We need a tray that holds a drone's battery on top of its plastic tank, 100 a year. The datum is the tray's middle, with y forward.

The pack weighs 4.5 kg and measures 163 mm across, 224 mm along y and 90 mm high. It stands on a 2 mm cushion. Two handles stick out at its rear, from 15 mm above its base. It is lifted out to the rear by hand, with about 18 mm of free height above it. Two 25 mm straps at y = ±58 go round pack and tray; the tank has grooves for them.

The tank's flat top is 255 mm wide. It has M5 threads at x = ±98, y = ±100, and their places scatter with shrinkage. Two hose manifolds stand on the tray, with M4 fixings at x = ±103, y = ±36. Hard landings reach 3 g, and everything gets wet.

The straps hold the pack down, so the tray has only to locate it and stop it sliding. One sheet of 1.21 mm 5052 with two bends does that: it is light, bends well and lies flat on the tank, which supports it.

Lips stand at the front and rear, 230 mm apart inside, which leaves the pack 3 mm at each end. The front lip is 18 mm high. The rear one is only 13 mm, so the handles pass over it and the pack lifts out well within the 18 mm above.

The tray is 240 mm wide to carry the manifolds, whose studs press into 4 mm holes. The straps thread through 28 mm slots close beside the pack. The four mounting holes are slots, 8 x 5.5 mm, that point to the middle and take up the tank's shrinkage.

Eighteen slots under the pack save mass.

The model, in CadQuery:

```python
"""Battery tray."""

import math
import cadquery as cq

CLEAR_M5 = 5.5
TRAY_INSERTS = [(x, y) for x in (-98, 98) for y in (-100, 100)]
STRAP_Y = (-58, 58)
BATTERY = (163, 224, 90)
TRAY_T, TRAY_W, TRAY_END, TRAY_LIPS, STRAP_SLOT = 1.21, 240, 115, (18, 13), (28, 4.5)  # the pack is lifted in over the lower, rear lip
TRAY_VENT, TRAY_VENTS = (58, 10), [(x, y) for x in (-38, 38) for y in (-98, -80, -36, -18, 0, 18, 36, 80, 98)]
BEND_R = 3
INSERT_SLOT = 8
MANIFOLD_X = 103
MANIFOLD_EAR = 36
CORNER_R = 5
MANIFOLD_STUDS = [(x, y) for x in (MANIFOLD_X, -MANIFOLD_X) for y in (-MANIFOLD_EAR, MANIFOLD_EAR)]

# the floor and its two lips, bent up at the ends
outer = TRAY_END + TRAY_T
front_lip, rear_lip = TRAY_LIPS
tray = (
    cq.Workplane("YZ")
    .polyline([
        (-outer, 0), (outer, 0), (outer, front_lip), (TRAY_END, front_lip),
        (TRAY_END, TRAY_T), (-TRAY_END, TRAY_T), (-TRAY_END, rear_lip), (-outer, rear_lip),
    ])
    .close()
    .extrude(TRAY_W / 2, both=True)
)
tray = tray.faces(cq.selectors.NearestToPointSelector((0, 0, TRAY_T))).edges("|X").fillet(BEND_R)
tray = tray.faces("<Z").edges("|X").fillet(BEND_R + TRAY_T)
tray = tray.edges("|Y").filter(lambda e: e.Center().z > BEND_R + 2 * TRAY_T).fillet(CORNER_R)

# strap slots, vents and manifold studs
strap_slots = (
    cq.Workplane("XY")
    .pushPoints([(side * (BATTERY[0] + STRAP_SLOT[1] - 2) / 2, y) for side in (1, -1) for y in STRAP_Y])
    .rect(STRAP_SLOT[1], STRAP_SLOT[0])
    .extrude(TRAY_T)
    .edges("|Z")
    .fillet(1)
)
tray = (
    tray.cut(strap_slots)
    .copyWorkplane(cq.Workplane("XY"))
    .pushPoints(TRAY_VENTS)
    .slot2D(*TRAY_VENT)
    .cutBlind(TRAY_T)
    .pushPoints(MANIFOLD_STUDS)
    .circle(2)
    .cutBlind(TRAY_T)
)

# Slots toward the middle of the screws' pattern, which take up the scatter of the tank's shrinkage.
for x, y in TRAY_INSERTS:
    tray = (
        tray.pushPoints([(x, y)])
        .slot2D(INSERT_SLOT, CLEAR_M5, math.degrees(math.atan2(y, x)))
        .cutBlind(TRAY_T)
    )

result = tray
```
